A camera hangs on an upright bar that must slide up and down on a motor's 58 mm output disc and then be clamped there. Measured outwards from the disc's face, the bar lies from 0.5 to 11.2 mm; it is 24.5 mm wide and narrows to 15.5 mm at its outer face on flanks that lean 30 degrees. An M6 screw on the disc's axis, with a 14 mm washer under its knob, pulls the bar outwards; the disc offers M4 threads at ±17 mm across and ±18.5 mm along the bar, for screws with 7 mm heads. With 4 kg hanging 91.5 mm out, this part carries 3.6 N m of bending and 4 N m of twist. One thousand a year.

The screw pulls outwards, so the block wraps round the bar's outer side and lets the flanks wedge. Its way leaves 0.3 mm free in front of the bar; without that gap the bar would seat on its flat face and could rock. At the sides 0.15 mm lets it slide when loose.

Length gives stiffness. At 46 mm the bending of 3.6 N m becomes a pair of forces about 31 mm apart, some 117 N each. The outline is the disc's own 58 mm circle cut to that length.

Walls of 2.5 mm follow the flanks, and 2.6 mm stands in front under the washer. The flange is 4.2 mm thick. Spot faces of 7.6 mm cut up to 1.5 mm into the ridge, because the disc's threads lie close to the bar.

It is milled from 6061: way and outline from the back, flanks and flange from the front, then tumbled and anodised.

The model, in CadQuery:

```python
"""Guide block. The disc's axis is y and its face lies at y = -4.5; outwards is -y, and the bar runs along z."""

import math
import cadquery as cq

case_r = 11.5
clear = {2: 2.2, 2.5: 2.9, 3: 3.4, 4: 4.5, 6: 6.6}
disc_d = 58
disc_proud = 4.5
flank = 30
upright_y = (-15.7, -5)
upright_w = 24.5
upright_face_w = 15.5
block_l, block_flange_y, block_front_y, block_face_w, block_r = 46, -8.7, -18.6, 18, 4.5
block_screws = [(x, z) for x in (-17, 17) for z in (-18.5, 18.5)]
block_gap, block_break, block_bevel, spot_face_d = 0.3, 0.3, 1, 7.6


def tan(degrees):
    return math.tan(math.radians(degrees))


def across_y(y):
    """The sketch's x and y are the piece's x and z; it faces -y."""
    return cq.Workplane("XZ", origin=(0, y, 0))


def block_outline(plane):
    """The disc, cut off flat at both ends of the block, with rounded corners."""
    r, end = disc_d / 2, block_l / 2
    corner_z = end - block_r
    corner_x = math.sqrt((r - block_r) ** 2 - corner_z**2)
    x, z = (c * r / (r - block_r) for c in (corner_x, corner_z))
    return (
        plane.moveTo(-corner_x, end)
        .lineTo(corner_x, end)
        .tangentArcPoint((x, z), relative=False)
        .threePointArc((r, 0), (x, -z))
        .tangentArcPoint((corner_x, -end), relative=False)
        .lineTo(-corner_x, -end)
        .tangentArcPoint((-x, -z), relative=False)
        .threePointArc((-r, 0), (-x, z))
        .tangentArcPoint((-corner_x, end), relative=False)
        .close()
    )


def flank_x(y):
    """Half the upright's width on its flank."""
    return upright_face_w / 2 + (y - upright_y[0]) * tan(flank)


def both_sides(half):
    return cq.Workplane("XY").polyline(half + [(-x, y) for x, y in half[::-1]]).close()


block_base_x = block_face_w / 2 + (block_flange_y - block_front_y) * tan(flank)
block_bevel_x = block_face_w / 2 + block_bevel * tan(flank)
way_x, way_y = upright_w / 2 + 0.15, upright_y[0] - block_gap

flange = (
    block_outline(across_y(-disc_proud))
    .extrude(-block_flange_y - disc_proud)
    .faces("<Y")
    .edges()
    .chamfer(block_break / tan(flank), block_break)
)
bar = both_sides([
    (block_base_x, -disc_proud),
    (block_base_x, block_flange_y),
    (block_bevel_x, block_front_y + block_bevel),
    (block_bevel_x - block_bevel, block_front_y),
]).extrude(block_l / 2, both=True)
way = both_sides([
    (way_x, 0),
    (way_x, upright_y[0] + (way_x - upright_face_w / 2) / tan(flank)),
    (flank_x(way_y), way_y),
]).extrude(block_l, both=True)

centre_hole = across_y(0).circle(clear[6] / 2).extrude(block_l)
spot_faces = across_y(block_flange_y).pushPoints(block_screws).circle(spot_face_d / 2).extrude(case_r)
screw_holes = across_y(0).pushPoints(block_screws).circle(clear[4] / 2).extrude(block_l)

result = (
    flange.union(bar)
    .faces("<Y")
    .edges("|X")
    .chamfer(block_break)
    .cut(way)
    .cut(centre_hole)
    .cut(spot_faces)
    .cut(screw_holes)
)
```
